This hollow shaft links motor and reducer in a robot joint and carries parts of brake and encoder. Measure from the end face of the reducer's input stub, positive toward the joint's back. The stub is Ø34.98 and 13 long, with a flat for a set screw; the reducer's body ends at −13. The motor's rotor ring has a 51 bore and lies from 0 to 27. A 25 × 37 × 7 bearing lies from 32 to 39. The brake pack fills 41.5 to 48.5; its washers have a 22.2 bore with a flat 10.3 from the axis, and a 1.2 mm circlip holds it against 430 N. An encoder ring, bore 21.05, lies from 51.6 to 53.6. A Ø16 cable tube turns slowly inside. Everything must pass through a Ø63 stator. Torque is 2.4 N m, speed 2,500 rpm. Thirty a year.

Diameters fall from front to back, so every part slides on from the rear and stops on its own shoulder. The bore there is 18 mm, 1 mm clear of the cable tube all round, and that leaves walls of 2 mm under the brake pack and 1.2 mm under its flat. C45 steel takes that, and holds the bearing seat, turned to 25.01.

At the front a Ø56 hub has a Ø35 socket, 12 mm deep, for the stub, and stops 1 mm short of the reducer. Its wall gives the M4 set screw 10.5 mm of thread. The rotor seat is 50.96, which leaves a film for adhesive. Inside it the bore opens to 29 mm to take off weight that would have to be accelerated. A flat 0.8 mm deep drives the washers, a groove of Ø21 × 1.3 holds the circlip, and a last step to Ø21 seats the encoder ring.

CAD program (CadQuery, mm):

```python
"""Large motor shaft. z points to the joint's back; the end face of the reducer's stub, from which the brief measures, lies at z = -8."""

import cadquery as cq

LEAD = 0.5  # lead-in chamfer of bores and spigots
SNUG = 0.01
bore, width, inner = 25, 7, 28.8  # bearing 6805: bore, width, inner ring

face = 64
gear_depth, gear_rise, gear_bore = 22, 21, 29
stub, stub_length = 35, 13
stack = 23
rotor_bore = 51
hub, wall = 56, 24
shaft_bore, shaft_end = 18, 22

BRAKE_BODY = (13, 10, 9)
STAR_T = 2
CLUTCH_WASHER = 1
CLUTCH_SPRING = 2
CLUTCH_FLAT = 0.8
CLIP_GROOVE = (0.5, 1.3)
CLIP_LAND = 1.8
WAVE_GAP = 1
RING_H = 2

# heights along the axis, from the output to the board
seat = gear_rise - face
gear_end = seat + gear_depth
rotor_z = gear_end + stub_length
lip = wall + width + WAVE_GAP
floor = lip + 2
star_z = floor + (BRAKE_BODY[2] - STAR_T) / 2
clutch_z = star_z - 2 * CLUTCH_WASHER - CLUTCH_SPRING
clip_z = star_z + STAR_T + CLUTCH_WASHER
ring_z = clip_z + CLIP_GROOVE[1] + CLIP_LAND
groove = shaft_end - 2 * CLIP_GROOVE[0]
set_screw_z = rotor_z - stub_length / 2 + 0.5

low, rotor, rotor_top, end = gear_end + 1, rotor_bore - 0.04, rotor_z + stack + 4, ring_z + RING_H

# Half section of the shaft, from its (diameter, z) corners
outline = [
    (stub, low + LEAD),
    (stub + 2 * LEAD, low),
    (hub - 2 * LEAD, low),
    (hub, low + LEAD),
    (hub, rotor_z),
    (rotor, rotor_z),
    (rotor, rotor_top - LEAD),
    (rotor - 2 * LEAD, rotor_top),
    (inner - 0.8, rotor_top),
    (inner - 0.8, wall),
    (bore + SNUG, wall),
    (bore + SNUG, clutch_z - 0.3),
    (bore + SNUG - 2 * 0.3, clutch_z),
    (shaft_end, clutch_z),
    (shaft_end, clip_z),
    (groove, clip_z),
    (groove, clip_z + CLIP_GROOVE[1]),
    (shaft_end, clip_z + CLIP_GROOVE[1]),
    (shaft_end, ring_z),
    (groove, ring_z),
    (groove, end - 0.3),
    (groove - 2 * 0.3, end),
    (shaft_bore, end),
    (shaft_bore, rotor_top - 4),
    (gear_bore, rotor_top - 4),
    (gear_bore, rotor_z),
    (stub, rotor_z),
]

shaft = (
    cq.Workplane("XZ")
    .polyline([(d / 2, z) for d, z in outline])
    .close()
    .revolve(360, (0, 0, 0), (0, 1, 0))
)

# drives the clutch washers
flat = cq.Workplane("XY", origin=(shaft_end / 2 - CLUTCH_FLAT, 0, clutch_z)).box(
    5, shaft_end, end - clutch_z, centered=(False, True, False)
)
set_screw = (
    cq.Workplane("YZ", origin=(hub / 2, 0, set_screw_z))
    .circle(4 / 2)
    .extrude(-((hub - stub) / 2 + 1))
)

result = shaft.cut(flat).cut(set_screw)
```
